At each fold joint of a six-rotor drone, this piece joins the arm's tube, 40 mm outside, to a pin that lets the arm drop by 90 degrees. The 6 mm pin lies across the arm, 15 mm below the tube's axis. It runs in a fixed fork with a 25 mm gap, 8.5 mm of room round the pin and a 1.6 mm washer on each side. The fork's stops meet a plane 7 mm outboard of the pin: from 20 mm above the pin when open, and from 5 mm below it when folded. A latch hook, 7.6 mm wide, catches a 4 mm cross pin 58 mm out and 30.5 mm above the tube's axis. Rotor thrust brings 73 N m upward, and an 11 mm bundle of leads passes through. Outdoors; 360 a year.

Thrust presses the socket's flat inner face against the fork, so that face and the pin's bore must agree closely. I mill the piece from 6061 bar and ream both pin holes in one set-up; anodising protects it outdoors.

The tongue is 21.6 mm wide, which leaves 0.2 mm in all beside the washers, and has a 7 mm radius to clear the fork. With the stops bearing about 30 mm above the pin, 73 N m loads the pin with 2.4 kN. On 6 x 21.6 mm of bore that is only 19 MPa.

The tube is bonded into a 40.2 mm seat, 50 mm deep, and two M3 screws secure it. The collar's wall is 3 mm. A 22 mm passage, set 7 mm above the tube's axis, takes the leads over the tongue. The leads bend over its edge at the fork each time the arm folds, and would in time chafe through on a sharp one, so both edges are rounded to 1 mm. On top, a rib carries the catch pin in two 4 mm lugs with an 8 mm slot for the hook. Its foot has a 6.2 mm fillet, for a long 12 mm cutter.

CAD program (build123d, mm):

```python
"""Fold socket."""

import math
from build123d import *

FOLD_DROP = 15
DIHEDRAL = 3
TUBE_SEAT = 40.2
FOLD_HEAD_R, FOLD_CHEEK_Y, FOLD_KNUCKLE, FOLD_GAP_Y, FOLD_PIN_D = 24.5, 19, 7, 12.5, 6
FOLD_WASHER_T = 1.6
PASSAGE_D, PASSAGE_Z, PASSAGE_ROUND = 22, 7, 1
ROOT_FILLET = 6.2  # for a long 12 mm cutter
SOCKET_R, COLLAR_TO, SOCKET_TO, SOCKET_SCREW_X, SOCKET_SCREW_ANGLE = 23.1, 13, 63, 56, 50
LUG_Y, LUG_GAP_Y, LUG_R, LATCH_PIN_D = 8, 4, 4.5, 4
LEVER_PIN, LEVER_REACH = (-1, 33.5), 56.5
UP = (Align.CENTER, Align.CENTER, Align.MIN)
DOWN = (Align.CENTER, Align.CENTER, Align.MAX)
SIDES = (1, -1)


def polar(r, angle):
    return r * math.cos(math.radians(angle)), r * math.sin(math.radians(angle))


def turned(point, angle, about=(0, 0)):
    """A point of a plane, turned anticlockwise."""
    c, s = polar(1, angle)
    u, v = point[0] - about[0], point[1] - about[1]
    return about[0] + c * u - s * v, about[1] + s * u + c * v


def outline(*corners):
    """A face through corners (u, v); a third figure rounds that corner."""
    with BuildSketch(mode=Mode.PRIVATE) as shape:
        with BuildLine():
            Polyline(*[c[:2] for c in corners], close=True)
        make_face()
        for u, v, *r in corners:
            if r:
                fillet(shape.vertices().sort_by_distance((u, v, 0))[0], r[0])
    face = shape.face()
    return face if face.normal_at().Z > 0 else -face


def lathe(*corners):
    """A solid of revolution about z through corners (r, z)."""
    section = outline(*corners)
    with BuildPart(mode=Mode.PRIVATE) as piece:
        with BuildSketch(Plane.XZ):
            add(section)
        revolve(axis=Axis.Z)
    return piece.part


def drill(places, d, depth, z=0):
    """Holes that run down from z, at points of the plan or at placed frames."""
    with Locations([p if isinstance(p, Location) else Pos(*p, z) for p in places]):
        Cylinder(d / 2, depth, align=DOWN, mode=Mode.SUBTRACT)


def facing(at, way):
    """The frame at a point whose z points that way."""
    return Plane(origin=at, z_dir=way).location


def round_tube(x, r, angle):
    """The frame on the skin of a tube along x, so many degrees from its top, with z outward."""
    return Pos(x, 0, 0) * Rot(angle, 0, 0) * Pos(0, 0, r)


FOLD_PIN = (0, -FOLD_DROP)
CATCH_PIN = turned((LEVER_PIN[0] + LEVER_REACH, LEVER_PIN[1]), -DIHEDRAL, FOLD_PIN)  # in the arm's own frame
TONGUE_Y = FOLD_GAP_Y - FOLD_WASHER_T - 0.1


def fold_section(r, cheeks):
    """Across the joint: a round with the rib of the latch lugs on top, and with flat cheeks below at the knuckle."""
    with BuildSketch(mode=Mode.PRIVATE) as section:
        Circle(r)
        Rectangle(2 * LUG_Y, LEVER_PIN[1] + LUG_R + 1, align=(Align.CENTER, Align.MIN))
        if cheeks:
            for s in SIDES:
                add(outline((s * FOLD_CHEEK_Y, -30), (s * FOLD_CHEEK_Y, -7.5), (s * 30, 3.5), (s * 30, -30)), mode=Mode.SUBTRACT)
            with Locations((0, -r + 1)):
                Rectangle(2 * FOLD_CHEEK_Y, 14, align=(Align.CENTER, Align.MIN))
                Rectangle(2 * r, 5, align=(Align.CENTER, Align.MAX), mode=Mode.SUBTRACT)
        for s in SIDES:
            fillet(section.vertices().sort_by_distance((s * LUG_Y, r - 1, 0))[0], ROOT_FILLET)
            if cheeks:
                fillet(section.vertices().sort_by_distance((s * FOLD_CHEEK_Y, -7.5, 0))[0], ROOT_FILLET)
                fillet(section.vertices().sort_by_distance((s * FOLD_CHEEK_Y, 1 - r, 0))[0], 3)
    return section.sketch


def tube_seat(depth, d=TUBE_SEAT):
    """A bore that runs up z from its chamfered mouth."""
    return lathe((0, 0), (d / 2 + 0.5, 0), (d / 2, 0.5), (d / 2, depth), (0, depth))


def socket_holes(r):
    return [round_tube(SOCKET_SCREW_X, r, s * SOCKET_SCREW_ANGLE) for s in SIDES]


x, z = CATCH_PIN
with BuildPart() as socket:
    with BuildSketch(Plane.YZ.offset(FOLD_KNUCKLE)):
        add(fold_section(FOLD_HEAD_R, True))
    extrude(amount=COLLAR_TO - FOLD_KNUCKLE)
    with BuildSketch(Plane.YZ.offset(COLLAR_TO)):
        add(fold_section(SOCKET_R, False))
    extrude(amount=SOCKET_TO - COLLAR_TO)
    with BuildSketch(Plane.XZ):
        add(outline((0, -30), (SOCKET_TO, -30), (SOCKET_TO, z + LUG_R, LUG_R), (x - LUG_R, z + LUG_R, LUG_R), (x - LUG_R - 6, FOLD_HEAD_R, ROOT_FILLET), (0, FOLD_HEAD_R)))
    extrude(amount=30, both=True, mode=Mode.INTERSECT)
    with BuildSketch(Plane.XZ):  # the tongue
        with Locations(FOLD_PIN):
            Circle(FOLD_KNUCKLE)
            Rectangle(FOLD_KNUCKLE, 2 * FOLD_KNUCKLE, align=(Align.MIN, Align.CENTER))
    extrude(amount=TONGUE_Y, both=True)
    with Locations((x, 0, FOLD_HEAD_R)):  # the hook's slot
        Box(40, 2 * LUG_GAP_Y, 20, align=UP, mode=Mode.SUBTRACT)
    with Locations(facing((SOCKET_TO, 0, 0), (-1, 0, 0))):
        add(tube_seat(SOCKET_TO - COLLAR_TO), mode=Mode.SUBTRACT)
    drill([facing((20, 0, PASSAGE_Z), (1, 0, 0))], PASSAGE_D, 20)
    fillet(socket.edges().filter_by(GeomType.CIRCLE).filter_by(lambda e: abs(e.radius - PASSAGE_D / 2) < 0.01), PASSAGE_ROUND)  # the leads bend over these edges
    drill([facing((0, 30, -FOLD_DROP), (0, 1, 0))], FOLD_PIN_D, 60)
    drill([facing((x, 30, z), (0, 1, 0))], LATCH_PIN_D, 60)
    drill(socket_holes(SOCKET_R), 3, 5)

result = socket.part
```
